- Cladding for one end of a mobile robot's cabinet, round both corners, with an outlet for warm air. Two per robot, 20 a year.
- Datum: cabinet centre in plan, height from the floor.
- It lies on upright flanges 438 mm from the centre, with M4 threads at ±180 mm, 371 and 800 mm high. A pull handle shares two more at ±40 mm, 371 mm high.
- The side panels lie on flanges 296 mm from the centreline and end 387 mm from the centre.
- A ledge at 813 mm closes the cabinet's top. The warm equipment inside reaches up to 679 mm.
- A safety scanner looks out below, up to 212 mm high. The base's cover starts at 216 mm and reaches 436 mm from the centre.
- People brush past it.

One sheet wraps the end and both corners, so the only seams are on the flat sides, where a 1 mm gap to the side panels is easy to keep even. It is 2 mm aluminium 5052, cut by laser. The corners are rolled to 44 mm inside, so people who brush past meet no sharp corner. Left square, the cut edges would be sharp, and the upper one stands 3 mm proud of the ledge, where a hand meets it. Coating also runs thin on such an edge, so all cut edges are broken by 0.3 mm on both faces before the panel is coated.

The panel runs from 215 to 816 mm. Its lower edge stays 3 mm above the scanner's view and still hides the base's cover, which it clears by 2 mm. Its upper edge stands 3 mm above the ledge and covers that joint.

Five slots of 180 × 5 mm sit between 690 and 750 mm, above the warm equipment, so rising air finds them. They open about 45 cm².

Plain 5 mm holes take the M4 screws and allow for the flanges' folding errors. Both ends use the same panel, and the coating covers the cut edges.

The part in FreeCAD (millimetres):

```python
"""End panel."""

import FreeCAD as App
import Part
from FreeCAD import Vector
import math

EDGE_BREAK = 0.3  # on all cut edges, before coating

CLAD_X, CLAD_Y, CLAD_SPAN, CLAD_SHEET, CLAD_CORNER, CLAD_SEAM = 440, 298, (215, 816), 2, 44, 387
UPPER_ROW, LOWER_ROW = 800, 371
END_SCREWS = (-180, 180)
HANDLE_SCREWS = (-40, 40)

(low, high), x, y = CLAD_SPAN, CLAD_X - CLAD_SHEET, CLAD_Y - CLAD_SHEET
seam = -CLAD_SEAM - 1


def folded_line(x, y, radius):
    """One face of the folded sheet in section, from seam to seam around the end of the cabinet."""
    cx, cy = radius - x, y - radius
    d = radius * math.sqrt(0.5)
    a, b = Vector(seam, -y, low), Vector(cx, -y, low)
    c, e = Vector(-x, -cy, low), Vector(-x, cy, low)
    f, g = Vector(cx, y, low), Vector(seam, y, low)
    return [
        Part.LineSegment(a, b).toShape(),
        Part.Arc(b, Vector(cx - d, -cy - d, low), c).toShape(),
        Part.LineSegment(c, e).toShape(),
        Part.Arc(e, Vector(cx - d, cy + d, low), f).toShape(),
        Part.LineSegment(f, g).toShape(),
    ]


def slot(length, width, z):
    """A cutter through the end sheet for a level slot, centred at height z."""
    r, h, px = width / 2, (length - width) / 2, -CLAD_X - 1
    a, b = Vector(px, -h, z - r), Vector(px, h, z - r)
    c, d = Vector(px, h, z + r), Vector(px, -h, z + r)
    outline = Part.Wire([
        Part.LineSegment(a, b).toShape(),
        Part.Arc(b, Vector(px, h + r, z), c).toShape(),
        Part.LineSegment(c, d).toShape(),
        Part.Arc(d, Vector(px, -h - r, z), a).toShape(),
    ])
    return Part.Face(outline).extrude(Vector(CLAD_SHEET + 2, 0, 0))


inner = folded_line(x, y, CLAD_CORNER)
outer = folded_line(CLAD_X, CLAD_Y, CLAD_CORNER + CLAD_SHEET)
first, last = [Part.LineSegment(Vector(seam, s * y, low), Vector(seam, s * CLAD_Y, low)).toShape() for s in (-1, 1)]
section = Part.Face(Part.Wire(inner + [last] + outer[::-1] + [first]))
panel = section.extrude(Vector(0, 0, high - low))

# the outline, without the bend lines
outline = [
    e for e in panel.Edges
    if abs(e.CenterOfMass.z - (low + high) / 2) > 1 or e.CenterOfMass.x > seam - 0.01
]
panel = panel.makeChamfer(EDGE_BREAK, outline)

screws = [(u, row) for u in END_SCREWS for row in (UPPER_ROW, LOWER_ROW)] + [(u, LOWER_ROW) for u in HANDLE_SCREWS]
cutters = [
    Part.makeCylinder(2.5, CLAD_SHEET + 2, Vector(-CLAD_X - 1, u, row), Vector(1, 0, 0))
    for u, row in screws
]
cutters += [slot(180, 5, UPPER_ROW - 80 + 14 * i) for i in range(-2, 3)]  # air leaves here
panel = panel.cut(cutters)

# holes and slots
rims = [
    e for face in panel.Faces for wire in face.Wires
    if not wire.isSame(face.OuterWire) for e in wire.Edges
]
panel = panel.makeChamfer(EDGE_BREAK, rims)

result = panel
Part.show(result)
```
